A steel bar, 50 mm wide and 1260 mm long, comes down behind cut boards on a router table and sweeps them off the front; it needs a sole that catches boards as thin as 4 mm and does no harm if it ever touches the table. The sole fits under the bar, where M5 threads lie on the centreline at 0, ±290 and ±580 mm from the middle, and adjustable stops let its lower face be set anywhere above the sealing cord, which stands 2.5 mm proud of the table. Thin boards push back with about 80 N along its edge among dust and chips, and 150 soles a year are wanted.

The sole runs a few tenths of a millimetre above a soft cord and a routed table, so it should be a plastic that slides and does not swell. Acetal does both, and it comes as flat bar that is simply sawn, drilled and slotted.

I make it 6 mm thick. A countersink for an M5 head takes 2.9 mm, which leaves about 3 mm under the head to hold it. The heads end flush, so no steel stands below the plastic.

Set 2.8 mm above the table, the lower face clears the cord by 0.3 mm and overlaps a 4 mm board by 1.2 mm. Boards thicker than about 9 mm meet the steel bar itself, so only light ones load the strip.

At 38 × 1240 mm it stays 6 mm inside the bar's long faces and 10 mm inside its ends, where a passing board cannot catch it. Five screws at 290 mm pitch hold it up to the bar. Acetal grows about 0.1 mm per metre and kelvin more than steel, so 20 K of warming adds 0.6 mm between two screws, and five round countersinks would let nothing slide: from about 15 K the strip would buckle downward, through the 0.3 mm that clears the cord. So only the middle hole is round. The four outer ones are countersunk slots, milled 3 mm longer along the strip, with their screws only snug and held by thread lock; the ends can then move 1.5 mm either way, and need 1.2 mm.

The part in build123d (millimetres):

```python
"""Pusher strip, drawn upside down: its lower face, with the countersinks, is on top at z = 0."""

import math
from collections import namedtuple
from functools import cache
from build123d import *

DOWN = (0, 0, -1)
Holes = namedtuple("Holes", "kind size at way depth seat blind", defaults=(0, False))


def row(count, pitch, middle=0):
    return [middle + (k - (count - 1) / 2) * pitch for k in range(count)]


def grid(xs, ys, zs):
    return [(x, y, z) for x in xs for y in ys for z in zs]


PITCH = {4: 0.7, 5: 0.8, 6: 1, 8: 1.25, 10: 1.5, 16: 2, 20: 2.5}
CLEARANCE = {4: 4.5, 5: 5.5, 6: 6.6, 8: 9, 10: 11, 12: 12.5, 16: 17.5}
COUNTERBORE = {5: 9.5, 6: 11, 8: 14}
COUNTERSINK, DRILL_POINT, RUN_OUT = 2.24, 118, 3  # ISO 10642 head over thread size; degrees; pitches drilled past a blind thread
PUSHER_STRIP = (1240, 38, 6)
PUSHER_STRIP_SCREWS = row(5, 290)
PUSHER_STRIP_HOLES = [Holes("cone", 5, grid(PUSHER_STRIP_SCREWS[2:3], [0], [0]), DOWN, PUSHER_STRIP[2])]  # the middle screw alone fixes the strip lengthwise
STRIP_SLOT_XS, STRIP_SLOT = PUSHER_STRIP_SCREWS[:2] + PUSHER_STRIP_SCREWS[3:], 3  # the outer holes are so much longer, for acetal grows more than steel; their screws are only snug


def facing(at, z, x=None):
    return Location(Plane(at, z_dir=z) if x is None else Plane(at, x_dir=x, z_dir=z))


def round_bar(d, z0, z1, mode=Mode.ADD):
    with Locations((0, 0, (z0 + z1) / 2)):
        Cylinder(d / 2, abs(z1 - z0), mode=mode)


def bore(d, z0, z1):
    round_bar(d, z0, z1, Mode.SUBTRACT)


def point_height(d):
    return d / 2 / math.tan(math.radians(DRILL_POINT / 2))


def drill(table):
    """Cuts the holes of a table; threads are plain, at their major diameter."""
    top = (Align.CENTER, Align.CENTER, Align.MAX)
    for h in table:
        d = CLEARANCE[h.size] if h.kind in ("pass", "sunk", "cone") else h.size
        with Locations(*[facing(p, -Vector(h.way)) for p in h.at]):
            bore(d, 0, -h.depth)
            if h.kind == "sunk":
                bore(COUNTERBORE[h.size], 0, -h.seat)
            if h.kind == "cone":
                rim = COUNTERSINK * h.size / 2 + h.seat
                Cone(d / 2, rim, rim - d / 2, align=top, mode=Mode.SUBTRACT)
            if h.blind:
                core, floor = d - PITCH[h.size], h.depth + RUN_OUT * PITCH[h.size]
                bore(core, -h.depth, -floor)
                with Locations((0, 0, -floor)):
                    Cone(0, core / 2, point_height(core), align=top, mode=Mode.SUBTRACT)


def strip_piece(length, size, table):
    """A flat bar along x with its working face on z = 0."""
    with BuildPart() as piece:
        Box(length, *size, align=(Align.CENTER, Align.CENTER, Align.MAX))
        drill(table)
    return piece.part


@cache
def make_pusher_strip():
    with BuildPart() as strip:
        add(strip_piece(PUSHER_STRIP[0], PUSHER_STRIP[1:], PUSHER_STRIP_HOLES))
        with BuildSketch():
            with Locations(*grid(STRIP_SLOT_XS, [0], [0])):
                SlotCenterToCenter(STRIP_SLOT, CLEARANCE[5])
        extrude(amount=-PUSHER_STRIP[2], mode=Mode.SUBTRACT)
        rims = [e for e in strip.edges().group_by(Axis.Z)[-1] if e.length < 2 * CLEARANCE[5]]  # of the slots only
        chamfer(rims, (COUNTERSINK * 5 - CLEARANCE[5]) / 2)  # countersinks them for the same heads
    return strip.part


result = make_pusher_strip()
```
